This part is the moving element of a thumb-operated air valve that must meter 7 bar air smoothly. Distances run from the valve seat. Toward the thumb lever, a 5 mm bore runs 20 mm to the block's face, where an O-ring 5 x 1.5 seals; a side passage enters 8 mm from the seat, and the lever rests 37 mm from it. Behind the seat lies an 11.8 mm chamber, closed by a plug at 20.5 mm. A spring, 9 mm outside and 7 mm inside, fills the space from 5 mm to the plug. An O-ring 4.5 x 1.5 closes the seat, held by a separate sleeve 4 mm long, 8.8 mm bore, 10.4 mm outside. Lift is 3 mm. We need 20 a year.

Everything here is round and on one axis, so it is turned, from C360 brass, which cuts cleanly and doesn't rust in damp air.

The stem is 4.96 mm, for 0.04 mm of play in the bore, with a rounded tip for the lever. It necks to 3 mm where the side passage enters. A cone then grows from 3 to 4.7 mm toward the seat. As the plunger lifts, the opening at the seat's edge grows from 2.3 mm² to 6.6 mm², so flow follows the thumb.

The seat ring sits on the 4.7 mm part, in front of an 8.76 mm head. The head starts 1.2 mm behind the seat, which squeezes the 1.5 mm ring by 20%. A 10.4 mm collar backs the sleeve and takes the spring. The 6 mm tail guides the spring inside and ends 3 mm short of the plug, so the plug limits the lift.

CAD program (OpenSCAD, mm):

```openscad
// Plunger. From the tip: stem, neck, metering cone, the seat ring's place, head, collar for the shroud (the separate sleeve), spring guide.
//
// Z runs from the tip, at z = 0, toward the plug; with the valve shut, the seat lies at z = 37 (PLUNGER_SEAT).

$fn = 96;

PLUG_G14 = [6.5, 17, 2.5, 6];  // collar plug with a seal ring: thread length, collar, its height, key
LEVER_AT = [-65.5, 16];
SEAT_X = -30;
PLUG_SEAT = [17.5, 3];  // the plug's collar seals on this recess, which so sets the lift
POPPET_LIFT = 3;
PLUG_END = PLUG_SEAT[1] + PLUG_G14[0];
PLUNGER_X = LEVER_AT[0] - 1.5;
PLUNGER_D = 4.96;
PLUNGER_HEAD = 8.76;
PLUNGER_NECK = 3;
PLUNGER_TAIL = 6;
PLUNGER_TIP = 1.5;
PLUNGER_SEAT = SEAT_X - PLUNGER_X;
PLUNGER_L = -PLUG_END - POPPET_LIFT - PLUNGER_X;
PLUNGER_LAND = 24;
PLUNGER_BACK = PLUNGER_SEAT + 5;
CONE = [PLUNGER_SEAT - 7, PLUNGER_SEAT - 0.7, 4.7];  // from, to, across: meters the air
SEAT_DEPTH = 1.2;
SHROUD_D = 10.4;
SHROUD_L = 4;

r = PLUNGER_D / 2;
neck = PLUNGER_NECK / 2;
cone = CONE[2] / 2;
head = PLUNGER_SEAT + SEAT_DEPTH;
collar = PLUNGER_SEAT + SHROUD_L;

// Points of an arc about c, from angle a to angle b.
function arc(c, radius, a, b, steps = 24) =
    [for (i = [0 : steps]) let (t = a + (b - a) * i / steps) c + radius * [cos(t), sin(t)]];

// (radius, z) corners, revolved about Z.
module plunger() {
    rotate_extrude()
        polygon(concat(
            [[0, 0]],
            arc([r - PLUNGER_TIP, PLUNGER_TIP], PLUNGER_TIP, -90, 0),
            [
                [r, PLUNGER_LAND], [neck, PLUNGER_LAND], [neck, CONE[0]], [cone, CONE[1]], [cone, head],
                [PLUNGER_HEAD / 2, head], [PLUNGER_HEAD / 2, collar], [SHROUD_D / 2, collar], [SHROUD_D / 2, PLUNGER_BACK],
                [PLUNGER_TAIL / 2, PLUNGER_BACK], [PLUNGER_TAIL / 2, PLUNGER_L], [0, PLUNGER_L]
            ]
        ));
}

plunger();
```
